- Job: takes the bend drive into a robot's wrist, round a second shaft that turns inside it.
- Datum: wrist centre; distances run backward along the axis.
- Outside: bevel gear, bore 25, from 23 to 36, with 0.5 shims and a circlip before it; bearings 25 × 37 × 7 at 36.5 and 83; lip seal 30 × 42 × 7 from 96 to 103.
- Inside: inner shaft up to 14 thick, on bearings 10 × 19 × 5 at 22.5 and 89; its seal 14 × 22 × 5 from 95.
- Behind: a 25 mm drive tube with a 3 mm key from 114 to 122 plugs in as far as 106.5 and must slide. Nothing may pass 131.
- 2.5 N m, up to 5,730 rpm, in grease.
- Yearly need: 60.

This is a sleeve, a bearing housing and a socket in one, and all its diameters must run true. I turn and bore it from C45 bar, 108.5 long, from 19.5 to 128 behind the wrist centre.

Outside it has two diameters. The 25 part carries gear and bearings, and its step to 30 at 90 locates the rear bearing. The seal runs on the 30 part, which is hardened and ground there. Seats are 0.03 under size for retaining compound.

Through the 17 mm bore the inner shaft passes freely. The bore opens to 19 at both ends for its bearings, to 22 for its seal, and to 25 for the tube's socket, 22 deep.

The gear's keyway starts where the front bearing's bore ends, so 2.2 mm of wall is left under it. At the rear a 3.04 slot, open at the mouth, lets the tube's key slide. It ends at 112, 9 mm short of the seal.

The part in build123d (millimetres):

```python
"""A5 input shaft. z = 0 is the wrist's centre and z points forward, so what lies 90 behind the centre is at z = -90."""

from collections import namedtuple
from build123d import *

def corners(x, y, centre=(0, 0)):
    return [(centre[0] + i * x, centre[1] + j * y) for i, j in ((1, 1), (-1, 1), (-1, -1), (1, -1))]


X = Vector(1, 0, 0)
Z = Vector(0, 0, 1)
BEARING = {"6007": (35, 62, 14), "6701": (12, 18, 4), "6800": (10, 19, 5), "6805": (25, 37, 7), "6807": (35, 47, 7), "6808": (40, 52, 7), "6901": (12, 24, 6), "63001": (12, 28, 12)}
KEY = {3: (8, 1.8), 4: (10, 2.5)}  # DIN 6885 by width: length, depth in the shaft
Clip = namedtuple("Clip", "groove ring thick slot")  # the groove's diameter, the ring's width and thickness, the groove's width
SHAFT_CLIP = Clip(23.9, 3, 1.2, 1.3)
SHIM = 0.5
LEAD_IN = 0.5
BOND_PLAY = 0.03  # turned seats that take retaining compound, and bearing rings that slide in their bores
A5_TUBE = (25, 17)
SHAFT_KEY = 3  # the shafts carry 2.5 N m at most; a larger key would cut through the tubes, so the hubs are ordered with this keyway
Mitre = namedtuple("Mitre", "teeth face back front bore hub")  # back, front: from the apex
BIG_MITRE = Mitre(teeth=36, face=8, back=36, front=23, bore=25, hub=30)
SMALL_MITRE = Mitre(teeth=20, face=6, back=22, front=11, bore=10, hub=15)
A5_BEARINGS = (BIG_MITRE.back + SHIM, 83)
A5_NOSE = 19.5
A6_BEARINGS = (SMALL_MITRE.back + SHIM, 89)
Seal = namedtuple("Seal", "bore outer width at")
A5_SEAL = Seal(30, 42, 7, 96)
A6_SEAL = Seal(14, 22, 5, 95)
SOCKET_FLOOR = 106
A5_MOUTH = 128
SOCKET_SLOT = 112
SLOT_W = SHAFT_KEY + 0.04
CUT = Mode.SUBTRACT


def outline(points):
    """A polygon; a third number rounds that corner."""
    with BuildSketch(mode=Mode.PRIVATE) as sketch:
        Polygon(*[p[:2] for p in points], align=None)
        for x, y, *radius in points:
            if radius:
                fillet(sketch.vertices().sort_by_distance((x, y, 0))[0], radius[0])
    return sketch.sketch


def rectangle(w, h, r=0, at=(0, 0)):
    return outline([(*p, r) if r else p for p in corners(w / 2, h / 2, at)])


def stadium(length, width, at=(0, 0), angle=0):
    with BuildSketch(mode=Mode.PRIVATE) as sketch:
        with Locations(at):
            SlotOverall(length, width, rotation=angle)
    return sketch.sketch


def prism(sketch, z0, z1, plane=Plane.XY, mode=Mode.ADD, taper=0):
    face = sketch.face() if sketch.face().normal_at().Z * (z1 - z0) > 0 else -sketch.face()
    extrude(plane.offset(z0).location * face, amount=abs(z1 - z0), taper=taper, mode=mode)


def turned(points, plane=Plane.XY, mode=Mode.ADD):
    """The outline (radius, z) revolved about the plane's normal."""
    half = outline(points) if isinstance(points, list) else points
    revolve(Plane(plane.origin, plane.x_dir, -plane.y_dir).location * half.face(), Axis(plane.origin, plane.z_dir), mode=mode)


def seat(plane, d, depth, at=(0, 0)):
    """A fitting bore with a lead-in."""
    turned([(0, 0), (d / 2 + LEAD_IN, 0), (d / 2, -LEAD_IN), (d / 2, -depth), (0, -depth)], moved(plane, *at), CUT)


def moved(plane, x=0, y=0, z=0):
    return Plane(plane.from_local_coords((x, y, z)), plane.x_dir, plane.z_dir)


def back(plane, depth=0):
    """The plane that looks the other way, depth behind this one."""
    return Plane(plane.offset(-depth).origin, plane.x_dir, -plane.z_dir)


def level(z):
    return Plane.XY.offset(z)


def stepped(steps, bore=0):
    """The outline of a shaft from (diameter, from, to) steps, with a lead-in at each end."""
    points = [(d / 2, z) for d, z0, z1 in steps for z in (z0, z1)]
    (r0, z0), (r1, z1) = points[0], points[-1]
    return [(bore / 2, z0), (r0 - LEAD_IN, z0), (r0, z0 + LEAD_IN), *points[1:-1], (r1, z1 - LEAD_IN), (r1 - LEAD_IN, z1), (bore / 2, z1)]


def key_seat(d, z):
    """The plane on a shaft's +x side in which a key lies."""
    return Plane((d / 2, 0, z), Z, X)


def shaft_keyways(keyways):
    length, depth = KEY[SHAFT_KEY]
    for keyway in keyways:
        prism(stadium(length, SHAFT_KEY), -depth, 1, key_seat(*keyway), CUT)


Shaft = namedtuple("Shaft", "steps bore keyways")
A5_CLIP = SHIM - BIG_MITRE.front
A5_SHOULDER = -A5_BEARINGS[1] - BEARING["6805"][2]
A5_INPUT = Shaft([(A5_SEAL.bore, -A5_MOUTH, A5_SHOULDER), (BIG_MITRE.bore, A5_SHOULDER, -A5_NOSE)], A5_TUBE[1], [(BIG_MITRE.bore, 4.5 - BIG_MITRE.back)])
A5_BORES = [(A5_TUBE[0], -A5_MOUTH, -SOCKET_FLOOR), (A6_SEAL.outer, -SOCKET_FLOOR, -A6_SEAL.at), (BEARING["6800"][1], -A6_SEAL.at, -A6_BEARINGS[1])]  # from behind
A6_BEARING_DEPTH = A6_BEARINGS[0] + BEARING["6800"][2] - A5_NOSE


def seats(spec):
    """A shaft's steps, less the play for bonding. Of three or more, the thickest is a shoulder and keeps its size; of two, as here, both are reduced."""
    thickest = max(d for d, _, _ in spec.steps) if len(spec.steps) > 2 else 0
    return [(d - BOND_PLAY * (d != thickest), z0, z1) for d, z0, z1 in spec.steps]


def shaft(spec):
    with BuildPart() as bar:
        turned(stepped(seats(spec), spec.bore))
        shaft_keyways(spec.keyways)
    return bar.part


def clip_groove(clip, z):
    turned(rectangle(2, clip.slot, at=(clip.groove / 2 + 1, z + clip.slot / 2)), mode=CUT)


def socket_slot(d, bore, mouth):
    """The slot in which a plugged shaft's key slides."""
    prism(stadium(2 * (mouth - SOCKET_SLOT), SLOT_W), (bore - d) / 2 - 0.5, 1, key_seat(d, -mouth), CUT)


with BuildPart() as sleeve:
    add(shaft(A5_INPUT))
    for d, mouth, floor in A5_BORES:
        seat(back(level(mouth)), d, floor - mouth)
    seat(level(-A5_NOSE), BEARING["6800"][1], A6_BEARING_DEPTH)
    clip_groove(SHAFT_CLIP, A5_CLIP)
    socket_slot(A5_SEAL.bore, A5_TUBE[0], A5_MOUTH)

result = sleeve.part
```
